Each track of our robot is tightened by a long screw that pushes the front idler forward. Design the plate near the frame's rear end that takes the screw's thrust.

Datum is the screw's axis, on the frame's centreline, and the plate's front face. The steel frame's side walls are 67.2 mm either side of the axis. The underside of its top trough is 42.2 mm above, and the side walls reach 92 mm below. The screw's hexagonal body, 22.2 mm across flats, bears on the front face. Its 16 mm tail passes through and takes an M16 lock nut behind. The frame ends 21 mm behind the front face, and the screw is turned from there with a hexagon key.

In reverse at full torque the track pulls both its runs over the idler, so count on 7 kN. Mud and water get in. We need 80 a year.

The load is a 7 kN push in the middle of a plate held at its edges. I use 12.7 mm S235, laser-cut, drilled in a jig and welded to both side walls and the trough.

The plate is 134.3 mm wide and 78.1 mm high, with 0.1 mm at each welded edge. Taken as a simple beam between the side walls, it sees 7,000 x 134 / 4 = 235 Nm. Beside the hole the section modulus is (78.1 - 16.5) x 12.7² / 6 = 1,656 mm³, so the stress is 142 MPa against a yield of 235. The welds make the real figure lower.

The hole is 16.5 mm: the screw's tail turns freely, and its body still has a face to bear on. The plate stops 36 mm below the axis, which leaves the frame open underneath for mud to fall out.

The part in build123d (millimetres):

```python
"""Thrust plate."""

import math
from build123d import *

X, Y, Z = Vector(1, 0, 0), Vector(0, 1, 0), Vector(0, 0, 1)  # forward, left, up
CUT = Mode.SUBTRACT
SHEET_5 = 4.76
PLATE_13 = 12.7
SEAM = 0.1  # gap at a weld
FRAME_HALF = 72
FRAME_IN = FRAME_HALF - SHEET_5
TROUGH_Z = 205
TROUGH_LOW = TROUGH_Z - SHEET_5
SCREW_Z = 158


def at_x(x):
    return Plane.YZ.offset(x)


def spot(at, way=Z, x=None):
    """A place whose z axis points along way."""
    return Plane(Vector(at), x_dir=x or (Y if abs(Vector(way).X) > 0.9 else X), z_dir=way).location


def outline(plane, corners):
    """A closed sketch through corners (u, v) or (u, v, radius)."""
    points, runs = [Vector(c[0], c[1]) for c in corners], []
    for k, (p, corner) in enumerate(zip(points, corners)):
        if len(corner) == 2:
            runs.append([p])
            continue
        a, b = (points[k - 1] - p).normalized(), (points[(k + 1) % len(points)] - p).normalized()
        half, r = math.radians(a.get_angle(b)) / 2, corner[2]
        runs.append([p + a * (r / math.tan(half)), p + (a + b).normalized() * (r / math.sin(half) - r), p + b * (r / math.tan(half))])
    with BuildSketch(plane) as sketch:
        with BuildLine():
            for k, run in enumerate(runs):
                if (runs[k - 1][-1] - run[0]).length > 1e-6:
                    Line(runs[k - 1][-1], run[0])
                if len(run) == 3:
                    ThreePointArc(*run)
        make_face()
    return sketch.sketch


def rectangle(u0, u1, v0, v1, r=0):
    return [(u, v, r) if r else (u, v) for u, v in ((u0, v0), (u1, v0), (u1, v1), (u0, v1))]


def rods(points, way, d, length, mode=Mode.ADD):
    with Locations(*[spot(p, way) for p in points]):
        Cylinder(d / 2, length, align=(Align.CENTER, Align.CENTER, Align.MIN), mode=mode)


def holes(points, way, d, depth):
    rods(points, way, d, depth, CUT)


SCREW_HOLE = 16.5

with BuildPart() as plate:
    extrude(outline(at_x(0), rectangle(SEAM - FRAME_IN, FRAME_IN - SEAM, -36, TROUGH_LOW - SEAM - SCREW_Z)), -PLATE_13)
    holes([(0, 0, 0)], -X, SCREW_HOLE, PLATE_13)

result = plate.part
```
